When a reception robot bends its elbow, the forearm's edge closes on the upper arm, just where a guest's finger might be. This part fills the edge and must keep the finger from harm.

Take the middle of the elbow axis as datum: x along the axis, y rearward, z up along the hanging forearm.

- At 90 degrees of bend the upper arm lies along -y, about 36 mm in radius.
- The forearm's hard shell is cut to a 48 mm radius about the same line, from y -23 forward, widening by 3 degrees. The part is to be flush with the shell's outside.
- Inside, a metal fork leaves 56 mm between its cheeks, and its floor is at z -47.
- The elbow can press with up to 3 N m.
- White, wiped clean daily, indoors.
- 800 a year, the same for both arms.

Three newton metres at the elbow is enough to hurt against a hard edge, so the edge itself has to give. I use self-skinning foam: soft inside, with a closed white skin that wipes clean, straight from a simple two-part mould.

The lip fills the space from a 37 mm radius, just clear of the bent upper arm, out to 47.9 mm, which leaves 0.1 mm for glue against the shell. So about 10 mm of foam lies between the arm and the hard shell, all round the edge. For that the lip keeps its full height out to the forearm's front. If it followed the forearm's mouth, which slopes at 45 degrees, only about 5 mm of foam would cover the middle of the shell's edge, and that is too little where a finger goes in.

A tongue, 5 mm thick and about 44 mm wide, runs back from the lip to 12 mm ahead of the axis. It lines the gap behind the shell's edge and fits between the fork's cheeks, at least 4.5 mm above its floor. The lip's round faces and the tongue have 3 degrees of draft. The part is symmetrical, so one mould serves both arms.

The model, in CadQuery:

```python
"""Elbow pad. Skinned foam, flush with the forearm. It closes the elbow's mouth, where the hard shell's round edge lies about 12 mm outside the bent upper arm."""

import math
import cadquery as cq

FOREARM = 212  # elbow to cuff
BOND = 0.1  # glue line
FAR = 400
FOREARM_ROWS = [(-FOREARM - 1, -33, 33, -38, 39, 2.3, 0), (-185, -42, 42, -46, 48, 2.3, 0), (-145, -47, 47, -51, 52, 2.2, 0), (-100, -47, 47, -52, 51, (2.2, 2), 0), (-60, -43, 43, -52, 47, (2.3, 1.9), 0),
                (-30, -40, 40, -50, 44, (2.3, 2), 0), (0, -38, 38, -46, 43, 2.3, 0), (28, -37, 37, -42, 42, 2.4, 0)]
ELBOW_PAD, ELBOW_TONGUE, PAD_DRAFT = (37, 48), (44, 5, 12), 3  # soft lip of the forearm: radii round the bent upper arm; its tongue's width, thickness and end
ELBOW_EAR = 23
UPRIGHT = cq.Plane((0, 0, 0), xDir=(0, 0, 1), normal=(0, 1, 0))  # rows rise along z


def section(x, y0, y1, z0, z1, n, mid):
    """The closed outline across X at x: y0 to y1 wide at mid, z0 to z1 high. n (above, below): 2 is an ellipse, 3 is full."""
    y, half, points = (y0 + y1) / 2, (y1 - y0) / 2, []
    for way, high, power in ((1, z1 - mid, n[0]), (-1, z0 - mid, n[1])):
        turns = [k * math.pi / 400 for k in range(401)]
        fine = [cq.Vector(x, y + way * half * math.copysign(abs(math.cos(t)) ** (2 / power), math.cos(t)), mid + high * abs(math.sin(t)) ** (2 / power)) for t in turns]
        run = [0]
        for a, b in zip(fine, fine[1:]):
            run.append(run[-1] + (b - a).Length)
        for k in range(12):
            s = run[-1] * k / 12
            i = sum(r <= s for r in run) - 1
            points.append(fine[i] + (fine[i + 1] - fine[i]) * ((s - run[i]) / (run[i + 1] - run[i])))
    ends = [(points[k + 1] - points[k - 1]) * 0.5 for k in (6, 5)]  # it closes square, so that both sides are alike
    return cq.Wire.assembleEdges([cq.Edge.makeSpline(points[6:] + points[:6], tangents=ends, periodic=True, parameters=list(range(25)), scale=False)])


def even(rows):
    """Rows at even steps, on curves that pass through the given ones and never overshoot them."""
    flat = [(*r[:5], *(r[5] if isinstance(r[5], tuple) else (r[5], r[5])), r[6]) for r in rows]
    steps = [math.hypot(b[0] - a[0], max(abs(v - u) for u, v in zip(a[1:5], b[1:5]))) for a, b in zip(flat, flat[1:])]
    rates = [[(v - u) / h for u, v in zip(a, b)] for a, b, h in zip(flat, flat[1:], steps)]
    slopes = [rates[0], *([2 * p * q / (p + q) if p * q > 0 else 0 for p, q in zip(a, b)] for a, b in zip(rates, rates[1:])), rates[-1]]
    out, count = [], min(2 * len(rows) - 1, 29)
    for i in range(count):
        s, k = i * sum(steps) / (count - 1), 0
        while k < len(steps) - 1 and s > steps[k]:
            s, k = s - steps[k], k + 1
        t, h = s / steps[k], steps[k]
        r = [(1 + 2 * t) * (1 - t) ** 2 * a + t * (1 - t) ** 2 * h * p + t * t * (3 - 2 * t) * b + t * t * (t - 1) * h * q for a, b, p, q in zip(flat[k], flat[k + 1], slopes[k], slopes[k + 1])]
        out.append((*r[:5], (r[5], r[6]), r[7]))
    return out


def body(rows):
    """A smooth solid through rows."""
    loft = cq.Solid.makeLoft([section(*r) for r in even(rows)])
    return cq.Workplane(obj=loft.moved(cq.Location(UPRIGHT)))


def lean(depth, draft):
    return abs(depth) * math.tan(math.radians(draft))


def pad_cone(r, start, draft=PAD_DRAFT):
    """Round the upper arm as it lies when fully bent: from start before the elbow forward, widening by the mould's draft."""
    return (
        cq.Workplane("YZ")
        .polyline([(-start, 0), (-start, r), (-start - 60, r + lean(60, draft)), (-start - 60, 0)])
        .close()
        .revolve(360, (0, 0, 0), (1, 0, 0))
    )


(inner, outer), (wide, thick, end), back = ELBOW_PAD, ELBOW_TONGUE, ELBOW_EAR + 2 * BOND

# thicker toward the pad
spread = 2 * lean(back + 1, PAD_DRAFT)
fin = (
    cq.Workplane("XZ", origin=(0, 0, -FAR / 2))
    .rect(wide - 2, FAR)
    .workplane(offset=back + 1)
    .rect(wide - 2 + spread, FAR + spread)
    .loft(ruled=True)
)
tongue = pad_cone(inner + thick, end).intersect(fin)

above = cq.Workplane("XY", origin=(0, 0, -ELBOW_EAR)).box(2 * FAR, 2 * FAR, FAR, centered=(True, True, False))
pad = (
    body(FOREARM_ROWS)  # not cut along the forearm's sloping mouth, so that the lip keeps its full height at the front
    .intersect(pad_cone(outer - BOND, back))
    .union(tongue)
    .cut(pad_cone(inner, end - 1))
    .cut(above)
)

result = pad
```
